- Carries a turntable's bearing, drive and lock. Datum: table axis, x lengthwise.
- Stands on four welded walls, 762 x 430 outside, centred on the axis.
- Above: bearing's fixed race, bore 310, outside 398, sixteen M12 on a 350 circle from 11.25°; grease way at (0, 185), fed from below by an M6 nipple.
- Below, at (-300, 0): gearmotor, spigot 115, four M10 on a 150 circle at 45°.
- At (310, 0): lock guide, 25.05 press diameter; its air cylinder below has four M5 on a 32.5 square.
- At (0, 55): brush holder, body 40, three M5 from below on a 56 circle from 90°.
- Two M18 sensors at radius 350, at -22° and 158°.
- Welded on top, round the race: gear guard, a wall of 1.9 mm sheet, 550 across outside and 50 high, open only at the drive.
- Loads: 7.5 kN down, 1.4 kN m tilting.
- Race and lock must keep their places after welding.
- 60 a year.

One 19.05 mm mild steel plate takes everything, so race, drive and lock share one datum. It is laser cut to 762 x 430, flush with the walls, and its screw holes are drilled and tapped in a jig.

Tilting puts 4 × 1.4 kN m / (16 × 0.35 m) = 1.0 kN on the worst race screw. Under the race 17 mm of thread is left, 1.4 times the M12's diameter, so no nuts are needed below.

Welding pulls the plate. The race's seat, 2 mm deep and 398.06 across, and the 25 mm lock hole are therefore cut afterwards, in one set-up. Four 6.6 mm holes on 460 x 340 hold the weldment on the mill for that. They lie 286 mm from the axis, where an M6 cap screw's head clears the gear guard by 6 mm. On 460 x 300 they would lie 274.6 mm from the axis, under the guard's wall at 273.1 to 275 mm, which leaves no room for a screw. The seat ends 16 mm inside the long edges.

The gearmotor's hole is 116 mm, so its spigot passes freely. The M5 threads for cylinder and brush holder are blind, 12 mm deep, from below.

CAD program (build123d, mm):

```python
"""Stand top."""

import math
from collections import namedtuple
from build123d import *

PLATE_19 = 19.05
PITCH = {3: 0.5, 4: 0.7, 5: 0.8, 6: 1, 8: 1.25, 10: 1.5, 12: 1.75, 16: 2, 18: 1}  # M18 is the sensors' fine thread
CLEAR = {3: 3.4, 4: 4.5, 5: 5.5, 6: 6.6, 8: 9, 10: 11, 12: 13.5, 16: 17.5}
LEAD_IN = 0.5
WAYS = {"+X": (1, 0, 0), "-X": (-1, 0, 0), "+Y": (0, 1, 0), "-Y": (0, -1, 0), "+Z": (0, 0, 1), "-Z": (0, 0, -1)}
CENTRE = [(0, 0)]
Cut = namedtuple("Cut", "kind way start end points size")
Gear = namedtuple("Gear", "module teeth start end thinning")


def ring_of(diameter, count, first=0, at=(0, 0)):
    """Points evenly spaced on a bolt circle."""
    return [polar(diameter / 2, first + 360 * k / count, at) for k in range(count)]


def polar(radius, degrees, at=(0, 0)):
    return at[0] + radius * math.cos(math.radians(degrees)), at[1] + radius * math.sin(math.radians(degrees))


def corners(length, width, at=(0, 0)):
    return [(at[0] + i * length / 2, at[1] + j * width / 2) for i, j in ((-1, -1), (1, -1), (1, 1), (-1, 1))]


RING_H = 56
STAND_L = 762
STAND_W = 430
RACE_SEAT, RACE_PILOT, RACE_BORE = 2, 398, 310  # each race sits in a seat that is milled after welding, and is centred by it
RING_GEAR, TABLE_PINION = Gear(5, 100, 10, RING_H + RACE_SEAT, 0.4), Gear(5, 20, 10, 37, 0.4)
RACE_NIPPLE = (0, 185)  # the nipple sits under the plate, within reach of a hatch in the stand's back wall
PINION_AT = (-RING_GEAR.module * (RING_GEAR.teeth + TABLE_PINION.teeth) / 2, 0)
INNER_RACE_BOLTS = ring_of(350, 16, 11.25)
GEARMOTOR_PCD = 150
GEARMOTOR_SPIGOT = 115
LOCK_X = 310
CYLINDER_PITCH = 32.5
DOG_R = 350
DOG_ANGLE = -22
STATIONS = [polar(DOG_R, DOG_ANGLE + turn) for turn in (0, 180)]
BRUSH_AT = (0, 55)
HOLDER_PCD = 56
STAND_TOOLING = corners(460, 340)  # they hold the weldment on the mill, by screws that stand outside the gear guard
STAND_TOP_CUTS = [Cut(kind, "+Z", PLATE_19, 0, points, size) for kind, points, size in (
    ("bore", [PINION_AT], GEARMOTOR_SPIGOT + 1), ("bore", [BRUSH_AT], 42), ("tap", INNER_RACE_BOLTS, 12), ("tap", ring_of(GEARMOTOR_PCD, 4, 45, PINION_AT), 10),
    ("drill", STATIONS, 18.5), ("drill", STAND_TOOLING, CLEAR[6]), ("tap", [RACE_NIPPLE], 6))]
STAND_TOP_CUTS += [Cut("tap", "-Z", 0, 12, corners(CYLINDER_PITCH, CYLINDER_PITCH, (LOCK_X, 0)) + ring_of(HOLDER_PCD, 3, 90, BRUSH_AT), 5)]
STAND_TOP_SEATS = [Cut("recess", "+Z", PLATE_19, PLATE_19 - RACE_SEAT, CENTRE, (RACE_BORE - 6, RACE_PILOT + 0.06)), Cut("seat", "+Z", PLATE_19, -0.5, [(LOCK_X, 0)], 25)]
FROM_TOP = (Align.CENTER, Align.CENTER, Align.MAX)


def spot(way, level, point=(0, 0)):
    """A place on the plane at `level`, its z pointing along `way`."""
    axis = "XYZ".index(way[1])
    origin = (*point[:axis], level, *point[axis:])
    return Plane(origin=origin, x_dir=(0, 1, 0) if way[1] == "X" else (1, 0, 0), z_dir=WAYS[way]).location


def spots(way, level, points):
    return [spot(way, level, point) for point in points]


def shape(points, radius=0, plane=Plane.XY):
    """A sketched polygon with rounded corners."""
    with BuildSketch(plane, mode=Mode.PRIVATE) as sketch:
        turning = sum(a[0] * b[1] - a[1] * b[0] for a, b in zip(points, [*points[1:], points[0]]))
        Polygon(*(points if turning > 0 else points[::-1]), align=None)
        if radius:
            fillet(sketch.vertices(), radius)
    return sketch.sketch


def slab(points, start, end, radius=0, axis="Z", mode=Mode.ADD):
    """A polygon on the two other axes, extruded from start to end."""
    plane = {"X": Plane.YZ.offset(start), "Y": Plane.XZ.offset(-start), "Z": Plane.XY.offset(start)}[axis]
    extrude(shape(points, radius, plane), end - start, dir=WAYS["+" + axis], mode=mode)


def machine(cuts):
    """Takes the machined features out of the part in work."""
    for kind, way, start, end, points, size in cuts:
        depth, places = abs(end - start), spots(way, start, points)
        if kind in ("face", "pocket"):
            for place in places:
                extrude(shape(corners(*size[:2]), size[2], Plane(place)), -depth, mode=Mode.SUBTRACT)
            continue
        if kind == "recess":
            with BuildSketch(*places, mode=Mode.PRIVATE) as ring:
                Circle(size[1] / 2)
                Circle(size[0] / 2, mode=Mode.SUBTRACT)
            extrude(ring.sketch, -depth, mode=Mode.SUBTRACT)
            continue
        with Locations(*places):
            Cylinder(size / 2, depth, align=FROM_TOP, mode=Mode.SUBTRACT)
            if kind == "tap":
                Cylinder(round(size - PITCH[size], 1) / 2, depth + 2 * PITCH[size], align=FROM_TOP, mode=Mode.SUBTRACT)
            if kind == "seat":
                Cone(size / 2, size / 2 + LEAD_IN, LEAD_IN, align=FROM_TOP, mode=Mode.SUBTRACT)


outline = corners(STAND_L, STAND_W)
thickness = PLATE_19
radius = 0
cuts = STAND_TOP_CUTS + STAND_TOP_SEATS

with BuildPart() as part:
    slab(outline, 0, thickness, radius)
    machine(cuts)

result = part.part
```
